We need the lid of a tape drive that slides into a server bay. Measure x from the centre plane, y back from the front panel and z up from the base, in mm.

The body may be 146.05 wide, 41.65 high and 206 long, and nothing may stand out of that, screw heads included (M2, Ø4 x 1.6).

The chassis offers M2 threads at z 39.45: (-67.2,113), (-67.2,177), (67.2,75) and (67.6,197). Above z 27 its side walls step in to 144.75 wide. The bottom cover's rear wall comes up to z 41.05 at y 205.4, with a square upper corner at x -72.325. A loader bridge with its top at z 40.5 moves below the lid between y 19 and y 104.

The lid keeps fingers out and cooling air in. It sees handling loads only, in dry air up to 50 °C. We build 50,000 a year.

Only 0.55 mm is free between the loader bridge and a 0.6 mm sheet at full height, so the lid is thin steel: DC01, progressively stamped and zinc plated. Its sides fold down outside the chassis walls to z 27.3, just above the step.

The screw seats lie 1.6 mm deep in drawn wells. A 1.6 mm head then ends flush at 41.65. Three wells lie near the side edges, and there the folded corner is cut away over 12 mm so that drawing the well does not pull at the bend. The fourth screw holds a stepped tab, 9 mm wide, in the cut-back rear corner.

A bead 100 mm long and 0.8 mm deep stiffens the front edge. Its underside, at z 40.25, is lower than the bridge's top, so it lies at y 11.5, ahead of the bridge's travel.

The lid also has two small rectangular holes, one round hole and two more slots in its left edge.

At the left rear the folded corner is cut away too, over the last 1 mm of its length and down to z 39.85, as at the wells. The inside of a whole bend would be down to z 40.91 where the square corner of the bottom cover's rear wall reaches z 41.05, so they would overlap by 0.14 mm and the lid would stand above 41.65. The cut begins 0.4 mm ahead of that wall.

The model, in FreeCAD:

```python
"""Top cover."""

import math

import FreeCAD as App
import Part
from FreeCAD import Vector

WIDTH, HEIGHT, LENGTH = 146.05, 41.65, 206


def about(middle, size):
    return middle - size / 2, middle + size / 2


CART_X = -13.3
SKIN, SKIN_R, WELL_H = 0.6, 0.4, 1.6
SKIRT_Z, WELL_X = 27, 67.2
WELLS = [(-WELL_X, 113), (-WELL_X, 177), (WELL_X, 75)]
WELL_L, WELL_W, WELL_R, WELL_HOLE = 8.4, 4.4, 2, 2.4
CORNER, CORNER_SCREW = (63, 188.5), (67.6, 197)
BEAD, BEAD_L, BEAD_W, BEAD_R, BEAD_H = (CART_X, 11.5), 100, 3, 0.6, 0.8
SQUARES, ROUND_HOLE, SLITS = [(48.7, 31.5), (68.6, 31.5)], (52.2, 160), (16, 94)


def block(x, y, z):
    """A box between two values on each axis."""
    size = [abs(b - a) for a, b in (x, y, z)]
    return Part.makeBox(*size, Vector(min(x), min(y), min(z)))


def fillet_top(body, r):
    """Round the two top edges that run along Y."""
    top = body.BoundBox.ZMax - 0.01
    edges = [e for e in body.Edges if e.BoundBox.ZMin > top and e.BoundBox.XLength < 0.01]
    return body.makeFillet(r, edges)


def rounded(places, x, y, r, level):
    """Rectangles of x by y with corners of radius r."""
    wires = []
    for u, v in places:
        arcs = [
            Part.makeCircle(
                r,
                Vector(u + i * (x / 2 - r), v + j * (y / 2 - r), level),
                Vector(0, 0, 1),
                start,
                start + 90,
            )
            for i, j, start in ((1, 1, 0), (-1, 1, 90), (-1, -1, 180), (1, -1, 270))
        ]
        edges = []
        for arc, following in zip(arcs, arcs[1:] + arcs[:1]):
            side = Part.makeLine(arc.Vertexes[-1].Point, following.Vertexes[0].Point)
            edges += [arc, side]
        wires.append(Part.Wire(edges))
    return wires


def emboss(body, places, x, y, r, deep):
    """Hollows in the top cover: a floor of x by y, with walls at 45 degrees."""
    outside, inside = [], []
    for level, solids in ((HEIGHT - SKIN, outside), (HEIGHT, inside)):
        rims = rounded(places, x + 2 * deep, y + 2 * deep, r + deep, level)
        floors = rounded(places, x, y, r, level - deep)
        for rim, floor in zip(rims, floors):
            solids.append(Part.makeLoft([rim, floor], True, True))
    return body.fuse(outside).cut(inside)


z = HEIGHT - SKIN / 2
edge, low = WIDTH / 2 - 1.5, HEIGHT - 1.8

# bent sheet with a skirt on both sides
outer = block(about(0, WIDTH), (0, LENGTH), (SKIRT_Z + 0.3, HEIGHT))
inner = block(about(0, WIDTH - 2 * SKIN), (0, LENGTH), (SKIRT_Z + 0.3, HEIGHT - SKIN))
cover = fillet_top(outer, SKIN + SKIN_R).cut(fillet_top(inner, SKIN_R))
cover = cover.cut(block((CORNER[0] - 1, WIDTH), (CORNER[1], LENGTH), (0, HEIGHT)))

# stepped tab for the corner screw
shift = SKIN / 2 * math.tan(math.radians(22.5))
upper, lower = (
    [
        (CORNER[0] - 2, z + side * SKIN / 2),
        (CORNER[0] + side * shift, z + side * SKIN / 2),
        (CORNER[0] + WELL_H + side * shift, z - WELL_H + side * SKIN / 2),
        (edge, z - WELL_H + side * SKIN / 2),
    ]
    for side in (1, -1)
)
outline = [Vector(u, CORNER_SCREW[1] + 4.5, v) for u, v in upper + lower[::-1]]
tab = Part.Face(Part.makePolygon(outline + outline[:1])).extrude(Vector(0, -9, 0))
for (u, v), radius in (
    (upper[1], SKIN + SKIN_R),
    (lower[1], SKIN_R),
    (upper[2], SKIN_R),
    (lower[2], SKIN + SKIN_R),
):
    point = Vector(u, CORNER_SCREW[1], v)
    bend = min(tab.Edges, key=lambda e: e.CenterOfMass.distanceToPoint(point))
    tab = tab.makeFillet(radius, [bend])
cover = cover.fuse(tab).removeSplitter()

cover = emboss(cover, [BEAD], BEAD_L, BEAD_W, BEAD_R, BEAD_H)
cover = emboss(cover, WELLS, WELL_W, WELL_L, WELL_R, WELL_H)  # closed on the side of the edge
for u, v in WELLS + [(-WELL_X, y) for y in SLITS]:
    cover = cover.cut(block((edge * u / WELL_X, WIDTH * u / WELL_X), about(v, 12), (low, HEIGHT)))
# the left rear corner clears the bottom cover's rear wall
cover = cover.cut(block((-edge, -WIDTH), (LENGTH - 1, LENGTH), (low, HEIGHT)))

for wire in rounded(SQUARES, 4.5, 5, 0.4, HEIGHT):
    cover = cover.cut(Part.Face(wire).extrude(Vector(0, 0, -3)))
cover = cover.cut(Part.makeCylinder(2.5, 3, Vector(*ROUND_HOLE, HEIGHT - 3)))
for u, v in WELLS + [CORNER_SCREW]:
    cover = cover.cut(Part.makeCylinder(WELL_HOLE / 2, 3, Vector(u, v, HEIGHT - 3)))

result = cover.removeSplitter()
Part.show(result)
```
